One piston works both jaws of a gripper through this piece: it slides 11 mm down to push them 4 mm apart each, and is pulled up with as much as 866 N to close them, sometimes against one alone. From the centre of the guide's roof, where it stops when closed, it passes an O-ring at Z 2.5 and a 12 mm bush at Z 3.5 to 10.5 and meets the piston at Z 45.5, in a 12 mm bore 4 deep, with an O-ring 6 x 1.5 between them round the piston's M5 screw, which reaches 26.5 mm down, but only 4 mm during assembly, while the closing spring is still free; each jaw has a T-recess leaning 20° inward going down, its faces at X 10.16 and 13.74 at Z 0, 8.4 wide behind a 4.4 slot, sound to Z −15.6, with the jaw's end at X 6.9. Below, the room is 13 wide and ends at Z −21.3 with the piece fully down. Greased, ten million strokes, 800 a year.

Fully down, only 4.6 mm of height is still inside the jaws, 4.9 mm along the slope, and that sizes the hooks. One jaw alone can load its hook with 866 / sin 20° = 2,532 N. The 3.4 mm neck then sees 2,532 / (3.4 x 4.9) = 152 MPa, and the claws, bearing on two strips 1.5 wide, 172 MPa. Such sliding pressure wants a hard skin on a tough core: 16MnCr5, case-hardened, with rod and slopes ground.

Rod and head are one piece. The rod is turned, then the T-shaped hooks are milled along the slopes, 8 wide, with R0.5 at the neck's roots. The ground faces leave 0.04 mm to the jaws.

The head is 10 high, which leaves 0.3 mm below it at full stroke. The rod is 11.97 in diameter, with a relief under it for the grinding wheel. Its thread starts close to the top, so the screw bites early, runs 28 deep and stays unhardened.

CAD program (CadQuery, mm):

```python
"""Wedge hook. Origin: the middle of the shoulder between head and rod."""

import cadquery as cq
from math import cos, radians, sin, tan

PITCH = {2: 0.4, 2.5: 0.45, 3: 0.5, 4: 0.7, 5: 0.8}
DRILL_POINT = 140
EDGE_BREAK = 0.3
ROOT_RADIUS = 0.5  # in the loaded inside corners of jaws, wedge and piston
PISTON_STROKE = 11
WEDGE_ANGLE = 20  # from the piston's axis
ROD_D = 12
SLOPE, COS, SIN = tan(radians(WEDGE_ANGLE)), cos(radians(WEDGE_ANGLE)), sin(radians(WEDGE_ANGLE))
ROOF_Z = 16.5
FLOOR_Z = 26
PISTON_Z = FLOOR_Z + PISTON_STROKE
PISTON_HEIGHT, CROWN = 28.5, 2
HUB_HEIGHT, PILOT_DEPTH = 5.5, 4  # a hub under the crown centres the piston on the rod
HEAD_HEIGHT, HEAD_WIDTH = 10, 12.4
CORE_X, NECK_X, HOOK_X = 6.7, 10.2, 13.7  # the three slopes, at the shoulder
NECK_WIDTH, HOOK_WIDTH, HOOK_LEAD_IN = 3.4, 8, 0.6
ROD_PLAY, ROD_LEAD, ROD_LEAD_ANGLE = 0.03, 1.5, 15  # the rod is ground f7
ROD_LENGTH = PISTON_Z + PISTON_HEIGHT - CROWN - HUB_HEIGHT + PILOT_DEPTH - ROOF_Z
ROD_RELIEF_D, ROD_RELIEF_WIDTH = 11.4, 1  # run-out for the grinding wheel
# metric size, depth of the thread, depth of the core hole
ROD_TAP_D, ROD_TAP_THREAD, ROD_TAP_DRILLED = 5, 28, 30.5  # the piston screw takes hold while the spring is still free
ROD_SEAL_SEAT_D, ROD_SEAL_SEAT_DEPTH = 9, 1.2  # for O-ring 6 x 1.5


def core_d(d):
    """Tap drill for a coarse thread."""
    return round(d - PITCH[d], 2)


def point_length(d):
    return d / 2 / tan(radians(DRILL_POINT / 2))


def hook_lead_in(way):
    """The chamfer that leads a hook into its jaw."""
    back = HOOK_X - HOOK_LEAD_IN * SLOPE
    return [(way * back, -HOOK_LEAD_IN), (way * (back - HOOK_LEAD_IN), 0)]


def across_slope(way, z=0):
    """Square to a hook's slopes: the one that leaves the height z at x lies at x * COS."""
    return cq.Plane(origin=(0, 0, z), xDir=(way * COS, 0, -SIN), normal=(way * SIN, 0, COS))


rod, relief = (ROD_D - ROD_PLAY) / 2, ROD_RELIEF_D / 2
core, claw, back = CORE_X * COS, NECK_X * COS, HOOK_X * COS
neck, hook, c = NECK_WIDTH / 2, HOOK_WIDTH / 2, EDGE_BREAK
tip = HOOK_X - HEAD_HEIGHT * SLOPE

wedge = (
    cq.Workplane("XZ")
    .polyline([(-tip, -HEAD_HEIGHT), (tip, -HEAD_HEIGHT), *hook_lead_in(1), *hook_lead_in(-1)[::-1]])
    .close()
    .extrude(HEAD_WIDTH / 2, both=True)
)

# Flanks and grooves leave a T-shaped hook along each slope
groove = (
    cq.Sketch()
    .polygon([(core, neck), (claw, neck), (claw, hook - c), (claw + c, hook), (back - c, hook), (back + c, hook - 2 * c),
              (back + c, HEAD_WIDTH), (core, HEAD_WIDTH), (core, neck)])
    .vertices("<Y")
    .fillet(ROOT_RADIUS)
    .reset()
)
for way in (1, -1):
    flank = cq.Workplane(across_slope(way)).placeSketch(groove).extrude(HEAD_HEIGHT + 2, both=True)
    wedge = wedge.cut(flank).cut(flank.mirror("XZ"))

wedge = wedge.union(
    cq.Workplane("XZ")
    .polyline([(0, 0), (relief, 0), (relief, ROD_RELIEF_WIDTH), (rod, ROD_RELIEF_WIDTH), (rod, ROD_LENGTH - ROD_LEAD),
               (rod - ROD_LEAD * tan(radians(ROD_LEAD_ANGLE)), ROD_LENGTH), (0, ROD_LENGTH)])
    .close()
    .revolve(360, (0, 0, 0), (0, 1, 0))
)

drill, thread, seat = core_d(ROD_TAP_D) / 2, ROD_TAP_D / 2, ROD_SEAL_SEAT_D / 2
bore = (
    cq.Workplane("XZ", origin=(0, 0, ROD_LENGTH))
    .polyline([(0, 0), (seat, 0), (seat, -ROD_SEAL_SEAT_DEPTH), (thread, -ROD_SEAL_SEAT_DEPTH), (thread, -ROD_TAP_THREAD),
               (drill, -ROD_TAP_THREAD), (drill, -ROD_TAP_DRILLED), (0, -ROD_TAP_DRILLED - point_length(2 * drill))])
    .close()
    .revolve(360, (0, 0, 0), (0, 1, 0))
)

result = wedge.cut(bore)
```
